- Purpose: hold a loudspeaker against the inside of a robot's shell and close off the air behind it, so that the front and back waves do not cancel.
- Datum: the flat seat on the shell, on the speaker's axis; depths run inward.
- Speaker: 40 mm across, with a rim 2.5 mm thick that lies on the seat; the magnet, 22 mm across, ends at 16 mm depth. It weighs 27 g.
- A foam disc, 20 mm across and 3 mm thick when free, goes behind the magnet and should be squeezed by 30%.
- Two M2 x 25 screws, 22 mm either side of the axis, pass from behind through this part and a 2 mm seat, and need 3.3 mm beyond it.
- A two-core lead of 1 mm wires leaves at the back.
- Made 100 times a year.

The screws set the depth: 25 - 3.3 - 2 = 19.7 mm. The cup is that deep, so the heads bear on its back and the screws run through two full-length bosses, 5.8 mm across.

It is printed in black resin, mouth up. Resin prints are dense, so the closed air does not leak through the walls.

The floor is 1.6 mm thick, which leaves 18.1 - 16 = 2.1 mm behind the magnet. That squeezes the 3 mm foam by 30%. The foam must press the speaker to the seat, so the recess for the rim is 2.7 mm deep for a 2.5 mm rim, and its shoulder stays clear. At 40.3 mm across, the recess also centres the speaker.

Below it the wall is 2 mm. A 3 mm hole in the floor, 14 mm off the axis and so beside the magnet, lets the lead out. The two wires fill only 1.6 of its 7.1 mm², and the other 5.5 mm² would leak. So once the lead is through and the cup is screwed down, the hole is filled round the wires from behind with neutral-cure silicone, which does not corrode copper as the acetic kind can.

CAD program (CadQuery, mm):

```python
"""Speaker cup. Centres a 40 mm speaker, presses it to the shell's seat through a foam pad, and closes the air behind it."""

import cadquery as cq

CLEAR_M2 = 2.4
BOSS_SMALL = 5.8
GRILLE_SCREW_R = 22
SPEAKER_D = 40
CUP_L = 19.7
CUP_WALL = 1.6


def posts(d, spots, z0, z1):
    """Upright bosses, or holes."""
    return cq.Workplane("XY", origin=(0, 0, z0)).pushPoints(spots).circle(d / 2).extrude(z1 - z0)


def turned(*profile):
    """A body of revolution about z through (radius, height) points."""
    return cq.Workplane("XZ").polyline(profile).close().revolve(360, (0, 0, 0), (0, 1, 0))


r, screws = SPEAKER_D / 2, [(0, GRILLE_SCREW_R), (0, -GRILLE_SCREW_R)]

result = (
    turned((0, -CUP_L), (r + 0.5, -CUP_L), (r + 0.5, -6), (r + 2.5, -4), (r + 2.5, 0), (0, 0))
    .union(posts(BOSS_SMALL, screws, -CUP_L, 0))
    .cut(turned((0, CUP_WALL - CUP_L), (r - 1.5, CUP_WALL - CUP_L), (r - 1.5, -2.7), (r + 0.15, -2.7), (r + 0.15, -0.3), (r + 0.4, 0), (0, 0)))
    .cut(posts(CLEAR_M2, screws, -CUP_L, 0))
    .cut(posts(3, [(0, -14)], -CUP_L, 0))  # for the lead; filled round the wires with neutral-cure silicone
)
```
